Rear cover of an air-cooled spindle: it guards the fan and turns its air forward. In mm: x back from the housing's rear face, y across and z up from the axis.
- Housing end: 82 × 92.5, its centre 0.25 above the axis. Four air ducts lie in the corners, beyond y ±21 and radius 39.
- Fixing: M4 cap screws, heads 7 across, at y ±16, z ±37.5, through a bearing seat whose lugs stand 4 proud of the housing, to y ±21 and z ±42.5. The seat's round flange, 74 across, stands as proud, and the heads of its own screws, 7 across, reach x 8 at y ±6, z ±39.
- Fan: 64 across; blades end at x 28, its screw head at x 29.2.
- Air: 20 l/s, drawn in from behind; it must not circle back to the inlet.
- No opening over 6 mm.
- Depth up to 60; housing at up to 80 °C.
- 3,000 a year.

Air enters behind, leaves the fan sideways and has to turn forward into the corners, so the cowl is a closed box with a grille in its end. Moulded PA6-GF30 stands the warmth and gives grille, bosses and walls in one piece. The walls are 2 mm, and the sides lean inward, which also frees them from the mould. On the inside the sunk band in each side is 1.3 mm wider at each edge, which keeps at least 2 mm there. A band of the same width, only shifted 2 mm inward, would thin the wall at these steep edges to 0.8 mm near the rear.

The grille has eight rows of slots about 4.3 mm wide, halved by a middle bar, with about 1,040 mm² open. A ring, 50 mm inside, stands round it and ends 1 mm from the blades, so that air thrown outward can hardly slip back to the inlet.

Four bosses rest on the bearing seat's lugs. Each has a 2.5 mm floor under the screw head and a well open to the rear. Slots, wells and ring all lie along the axis, so the mould opens without slides. The cowl is 36.5 mm deep, and its edge stands 0.3 mm inside the housing's outline.

CAD program (FreeCAD, mm):

```python
"""Cowl.

Here x is across, y up from the axis and z back from the housing's rear face: the brief's y, z and x.
COWL_SCREWS keeps the brief's (y, z); FAN_X counts from the housing's front face.
"""

import math

import FreeCAD as App
import Part
from FreeCAD import Vector

WIDTH = 82
HEIGHT = 92.5
LENGTH = 174.5
AXIS_H = 46
MIDDLE = HEIGHT / 2 - AXIS_H
BAND_W, BAND_DEPTH = 34, 0.8
COWL_SCREWS = [(y, z) for y in (-16, 16) for z in (-37.5, 37.5)]  # M4
FAN_X = 186.5
REAR_LUG = (42, 85, 4)
BLADE_H = 16
COWL_L, COWL_WALL, DOME_R, COWL_STEP = 36.5, 2, 200, 0.3
COWL_TAPER, COWL_R, COWL_BAND = (3.6, 2.7), (2.5, 5), 2.5
BAND_SPREAD = 1.3  # the band is so much wider at each edge inside, to keep the wall at its steep edges
GRILLE_D, GRILLE_SLOTS, GRILLE_SLOT, GRILLE_PITCH, GRILLE_RIB = 48, 8, 4, 6, 4
INLET_D, INLET_END = GRILLE_D + 2, FAN_X + BLADE_H + 1 - LENGTH  # a ring round the grille, 1 from the blades, keeps the air from circling back
BOSS_D, WELL_D, WELL_FLOOR = 10.8, 7.6, 2.5


def slot(a, b, radius):
    """The outline of a slot between the centres a and b."""
    along = (b - a).normalize() * radius
    side = Vector(-along.y, along.x, 0)
    return Part.Wire([
        Part.LineSegment(a - side, b - side).toShape(),
        Part.Arc(b - side, b + along, b + side).toShape(),
        Part.LineSegment(b + side, a + side).toShape(),
        Part.Arc(a + side, a - along, a - side).toShape(),
    ])


def tapered_slot(a, b, width, height, taper):
    """A slot raised by height; a negative taper widens it upwards."""
    up = Vector(0, 0, height)
    top_radius = width / 2 - height * math.tan(math.radians(taper))
    return Part.makeLoft([slot(a, b, width / 2), slot(a + up, b + up, top_radius)], True, True)


def banded(width, height, radius, depth, band_w):
    """The outline of housing and cowl: a rounded rectangle with a sunk band in each side."""
    x, low, high = width / 2, MIDDLE - height / 2, MIDDLE + height / 2
    flat = x - radius
    k = radius * (1 - math.sqrt(0.5))
    right = [
        Vector(x, low + radius, 0),
        Vector(x, -band_w / 2, 0),
        Vector(x - depth, 1 - band_w / 2, 0),
        Vector(x - depth, band_w / 2 - 1, 0),
        Vector(x, band_w / 2, 0),
        Vector(x, high - radius, 0),
    ]
    left = [Vector(-p.x, p.y, 0) for p in reversed(right)]
    top = [
        Part.Arc(right[-1], Vector(x - k, high - k, 0), Vector(flat, high, 0)).toShape(),
        Part.LineSegment(Vector(flat, high, 0), Vector(-flat, high, 0)).toShape(),
        Part.Arc(Vector(-flat, high, 0), Vector(k - x, high - k, 0), left[0]).toShape(),
    ]
    bottom = [
        Part.Arc(left[-1], Vector(k - x, low + k, 0), Vector(-flat, low, 0)).toShape(),
        Part.LineSegment(Vector(-flat, low, 0), Vector(flat, low, 0)).toShape(),
        Part.Arc(Vector(flat, low, 0), Vector(x - k, low + k, 0), right[0]).toShape(),
    ]
    return Part.Wire(Part.makePolygon(right).Edges + top + Part.makePolygon(left).Edges + bottom)


def cowl_body(inset):
    """The cowl as a solid, inset from its outside."""
    w, h = WIDTH - 2 * (COWL_STEP + inset), HEIGHT - 2 * (COWL_STEP + inset)
    band_w = BAND_W + 2 * BAND_SPREAD * inset / COWL_WALL
    base = banded(w, h, COWL_R[0] - inset, BAND_DEPTH, band_w)
    end = banded(w - 2 * COWL_TAPER[0], h - 2 * COWL_TAPER[1], COWL_R[1] - inset, COWL_BAND, band_w)
    end.translate(Vector(0, 0, COWL_L))
    body = Part.makeLoft([base, end], True, True)
    # the sphere lies on its side, to keep its poles and seam out of the dome
    dome = Part.makeSphere(DOME_R - inset)
    dome.Placement = App.Placement(Vector(0, 0, COWL_L - DOME_R), App.Rotation(Vector(0, 1, 0), 90))
    return body.common(dome)


def cowl_room(grown=0.0):
    """The room in the cowl, round four screw bosses; grown reaches into the walls."""
    bosses = []
    for y, z in COWL_SCREWS:
        middle = Vector(y, z * 1.15, REAR_LUG[2] + grown)
        reach = Vector(0, 0.3 * abs(z) / 2, 0)
        bosses.append(tapered_slot(middle - reach, middle + reach, BOSS_D - 2 * grown, COWL_L, -0.8))
    return cowl_body(COWL_WALL - grown).cut(bosses)


cowl = cowl_body(0).cut(cowl_room())

inlet_h = COWL_L - 2.5 - INLET_END
inlet_base = Vector(0, 0, INLET_END)
inlet = Part.makeCone((INLET_D + 3) / 2, (INLET_D + 3.3) / 2, inlet_h, inlet_base)
inlet = inlet.cut(Part.makeCone(INLET_D / 2, (INLET_D - 0.3) / 2, inlet_h, inlet_base))
cowl = cowl.fuse(inlet).removeSplitter()

wells = [Part.makeCone(WELL_D / 2, WELL_D / 2 + 0.4, COWL_L, Vector(y, z, REAR_LUG[2] + WELL_FLOOR)) for y, z in COWL_SCREWS]
holes = [Part.makeCylinder(4.5 / 2, WELL_FLOOR, Vector(y, z, REAR_LUG[2])) for y, z in COWL_SCREWS]
cowl = cowl.cut(wells).cut(holes)

grille = []
for y in [(k + 0.5 - GRILLE_SLOTS / 2) * GRILLE_PITCH for k in range(GRILLE_SLOTS)]:
    length = math.sqrt((GRILLE_D - GRILLE_SLOT) ** 2 / 4 - y**2) + (GRILLE_SLOT - GRILLE_RIB) / 2
    for side in (-1, 1):
        inner = Vector(side * (GRILLE_RIB + GRILLE_SLOT) / 2, y, COWL_L - 6)
        outer = Vector(side * (GRILLE_RIB / 2 + length - GRILLE_SLOT / 2), y, COWL_L - 6)
        grille.append(tapered_slot(inner, outer, GRILLE_SLOT, 7, -2))
cowl = cowl.cut(grille)

result = cowl.removeSplitter()
Part.show(result)
```
